Needed: 240 wear pieces a year for the track guides of a 5 t tracked base. Each is welded under a steel carrier, and a lifted track strikes it from below.

- The carrier's underside is 30 mm above the normal line of the track's steel guide horns, and is 100 mm long.
- In normal running the horns must pass with 10 mm to spare.
- Horn tops are 34 mm long, 52.5 mm apart on each side, and lie from 21 to 39 mm off the track's centre line.
- A keel 25 mm thick already occupies the centre, so this piece starts 12.5 mm from the line.
- Two of these pieces share up to 29 kN as the track slides past in either direction, with grit between.

Steel horns sliding through grit call for a hard surface, so this is 450 HB wear steel. It is laser-cut from 25 mm plate with the running profile on the cut edge, and needs no machining. It is preheated before welding.

Set against the keel, the 25 mm thickness covers 12.5 to 37.5 mm from the centre line, nearly the full width of a horn top. The shoe is 20 mm deep, which leaves the 10 mm running gap. It is 88 mm long, so the carrier has 6 mm free at each end for a weld.

Both ends rise at 30° over 22 mm, because the track runs both ways and a square end would catch a raised horn. A 30 mm radius blends each ramp into the middle, so a horn meets no sharp corner.

The model, in build123d:

```python
"""Guide shoe."""

import math
from build123d import *

PITCH = 52.5
TEETH = 18
TREAD_H = 36
PATH_H = -14
HORN_H = 22
PITCH_R = TEETH * PITCH / (2 * math.pi)
AXLE_Z = PITCH_R + TREAD_H
PATH_R = PITCH_R + PATH_H
DECK_T = 8
DECK_TOP = 270
DECK_UNDER = DECK_TOP - DECK_T
BEAM_H = 120
BEAM_UNDER = DECK_UNDER - BEAM_H
WHEEL_T = 25
LOWER = dict(tread=80, long=100, bore=55, press=0.02, shoulder=53, shaft=30, wide=20, cone=20, cup=16, race=45.3, taper=11, seal=12, groove=58, slot=2.15, clip=2,
             collar=37, between=25, span=102, over=154, flats=20, bolt=12, bolts=130)
SHIM_T = 2
CUP_BACK = LOWER["between"] / 2 + LOWER["wide"]
LOWER.update(seat=CUP_BACK - LOWER["cup"] - 1, clip_at=CUP_BACK + SHIM_T + LOWER["clip"] - LOWER["slot"])
HORN_Z = AXLE_Z - PATH_R + HORN_H
ROLLER_Z = HORN_Z + LOWER["tread"] / 2
ROLLER_STRIP_H = BEAM_UNDER - ROLLER_Z - LOWER["flats"] / 2
GUIDE_LIFT, GUIDE_L, GUIDE_RAMP, GUIDE_RAMP_ANGLE, GUIDE_BLEND = 10, 88, 22, 30, 30
GUIDE_PAD_T = 20
GUIDE_Z = BEAM_UNDER - ROLLER_STRIP_H - GUIDE_PAD_T
SHOE_H = GUIDE_Z - HORN_Z - GUIDE_LIFT


def skid(high):
    """Side of a track guide's keel or shoe, which hangs from y = 0: both ends are ramps."""
    rise = GUIDE_RAMP * math.tan(math.radians(GUIDE_RAMP_ANGLE))
    half = [(GUIDE_L / 2 - GUIDE_RAMP, -high), (GUIDE_L / 2, rise - high), (GUIDE_L / 2, 0)]
    with BuildSketch(mode=Mode.PRIVATE) as side:
        Polygon(*half, *[(-x, y) for x, y in half[::-1]], align=None)
        fillet(side.vertices().group_by(Axis.Y)[0], GUIDE_BLEND)
        fillet(side.vertices().group_by(Axis.Y)[-2], GUIDE_BLEND / 6)
    return side.sketch


with BuildPart() as shoe:
    extrude(skid(SHOE_H), amount=WHEEL_T, dir=(0, 0, 1))

result = shoe.part
```
